Background: a metal terminal box is bolted to a valve body held at 80 °C. Its top lies open to the hands of service staff, and a thermostat is screwed into it.

Requirements, measured from the top's corner at the valve body and motor side (u away from the valve body, v away from the motor):
- Cover most of the top, which is 50 x 46.8 mm, against a brief touch.
- The thermostat stands at u = 23, v = 20.8. It has an 18 mm body and an M4 stud 7 mm long.
- The stud must still fill the thread in the box's 4.5 mm top wall, since the thermostat senses the metal through it.
- A second thread, M3, is at u = 41, v = 41.3.
- Mains wiring is inside the box, so the cover should not conduct.
- 200 pieces a year.

The cover must slow heat, insulate electrically and stay flat under a screwed-down thermostat at 80 °C. G10 glass laminate does this, where a soft plastic would creep under the stud's clamping force. It is routed from sheet on a mill, outline and holes together.

A thickness of 1.5 mm leaves 5.5 mm of stud, enough to fill the 4.5 mm wall. More than 2.5 mm would cost thread.

The pad is 46 x 43 mm with 2 mm corners, and leaves a narrow border of the top bare. A 4.5 mm hole passes the stud and a 3.4 mm hole the M3 screw, which also stops the pad from turning.

The trade-off is that the thermostat feels the box only through its stud, so it will respond more slowly than on bare metal.

The part in build123d (millimetres):

```python
"""Heater box pad."""

from functools import cache
from build123d import *

Z = Vector(0, 0, 1)
PAD_SCREW_AT = (41, 72.5)
HEATER_BOX_L = 50
THERMOSTAT_AT = (23, 52)
CLEARANCE = {3: 3.4, 4: 4.5, 5: 5.5, 6: 6.6, 8: 9, 10: 11}
CAP_HEAD = {3: (5.5, 2.5), 4: (7, 3), 5: (8.5, 4), 6: (10, 5), 10: (16, 8)}  # across, key


def aim(at, way, x=None):
    """The place at a point whose z runs along way."""
    return Plane(at, x_dir=x, z_dir=way).location


def rod(d, places, way, length, mode=Mode.ADD):
    with Locations(*[aim(at, way) for at in places]):
        Cylinder(d / 2, length, align=(Align.CENTER, Align.CENTER, Align.MIN), mode=mode)


def drill(d, places, way, depth):
    rod(d, places, way, depth, Mode.SUBTRACT)


def clear(thread, places, way, depth, sunk=0):
    """Clearance holes, counterbored for a cap screw if sunk."""
    drill(CLEARANCE[thread], places, way, depth)
    if sunk:
        drill(CAP_HEAD[thread][0] + 1, places, way, sunk)


def raise_sketch(sketch, span, plane=Plane.XY, mode=Mode.ADD):
    add(extrude(plane.offset(span[0]) * sketch, amount=span[1] - span[0], dir=plane.z_dir, mode=Mode.PRIVATE), mode=mode)


def block(xs, ys, zs, r=0, along="z", mode=Mode.ADD):
    """A block between limits; r rounds the edges along one axis."""
    plane, us, vs, span = {"x": (Plane.YZ, ys, zs, xs), "y": (Plane.ZX, zs, xs, ys), "z": (Plane.XY, xs, ys, zs)}[along]
    with BuildSketch() as outline:
        with Locations((sum(us) / 2, sum(vs) / 2)):
            RectangleRounded(us[1] - us[0], vs[1] - vs[0], r) if r else Rectangle(us[1] - us[0], vs[1] - vs[0])
    raise_sketch(outline.sketch, span, plane, mode)


@cache
def make_heater_box_pad():
    """Lies on z = 0. x is the brief's u; y counts from the motor's axis, and so is v + 31.2."""
    with BuildPart() as pad:
        block((1, HEATER_BOX_L - 3), (34, 77), (0, 1.5), 2)
        clear(4, [(*THERMOSTAT_AT, 0)], Z, 1.5)
        clear(3, [(*PAD_SCREW_AT, 0)], Z, 1.5)
    return pad.part


result = make_heater_box_pad()
```
